- Joins a linear actuator to the back of a leg press's tilting backrest frame. Two stand side by side, one on each side of the actuator's eye.
- Datum: backrest hinge axis; z up along the backrest, x forward from the middle of its tubes.
- Frame: two horizontal tubes, 80 high and 30 deep, 3 mm wall, 6 mm corner radius, centred at z = 370 and 615.
- Actuator pin: 12 mm, at x = -112, z = 615. The eye is 30 mm wide.
- A plastic shell covers the frame, with its inner face at about x = -77 and a 60 × 60 opening round the pin's height. Below z = 406 this face slopes forward, to x = -15 at z = 326.
- Load: the actuator pushes with 11.7 kN on the pair, nearly along z.
- 80 a year.

The pin stands 112 mm behind the tubes' middle, so 11.7 kN brings 1.31 kN·m. One thin-walled tube would have to take that in twist. A lug that spans both tubes, 245 mm apart, turns it into a couple of 5.3 kN.

The shape is a flat rib of 9.53 mm S355, cut by laser and welded on. Its long edge ends 34 mm beyond each tube's centre, on the flat before the rounded corner, so the weld has a full seat.

The arm to the pin is about 48 mm deep at x = -68. Half the load, 5.85 kN on a 44 mm lever, bends it to 70 MPa. Below the arm the rib narrows, to stay inside the shell. It is stressed most just under the upper tube, where it is 51 mm deep: half the couple, 2.67 kN on a 205 mm lever, bends it to 132 MPa, against a yield point of 355 MPa. Round the 12.2 mm hole at least 9.9 mm of metal remains, and the pin bears 51 MPa.

The part in CadQuery (millimetres):

```python
"""Actuator lug. A rib over two rungs, which take the actuator's moment as a couple."""

import cadquery as cq

PLATE_10 = 9.53
RAIL_TUBE = (100, 30, 4)
RUNG_TUBE = (80, 30, 3)
CROSS_TUBES_Z = (150, 370, 615)
TUBE_FACE = RAIL_TUBE[1] / 2
ROD_EYE = (-112, 615)
ACTUATOR_PIN = 12


def side_view(y):
    """The sketch plane (x, z) at y; it faces -y."""
    return cq.Workplane("XZ", origin=(0, y, 0))


def round_corner(body, u, v, radius):
    """Fillet the plate's upright edge at the corner (u, v)."""
    return body.edges(cq.selectors.NearestToPointSelector((u, PLATE_10 / 2, v))).fillet(radius)


x, z = ROD_EYE
flat = RUNG_TUBE[0] / 2 - 2 * RUNG_TUBE[2]
low, high = CROSS_TUBES_Z[1] - flat, CROSS_TUBES_Z[2] + flat

lug = (
    side_view(PLATE_10)
    .polyline([
        (-TUBE_FACE, low),
        (-TUBE_FACE, high),
        (x - 16, z + 17),
        (x - 16, z - 17),
        (-68, z - 22),
        (-48, low + 70),
        (-TUBE_FACE - 5, low),
    ])
    .close()
    .pushPoints([ROD_EYE])
    .circle((ACTUATOR_PIN + 0.2) / 2)
    .extrude(PLATE_10)
)
lug = round_corner(lug, x - 16, z + 17, 15)
lug = round_corner(lug, x - 16, z - 17, 15)
lug = round_corner(lug, -68, z - 22, 12)
lug = round_corner(lug, -48, low + 70, 30)

result = lug
```
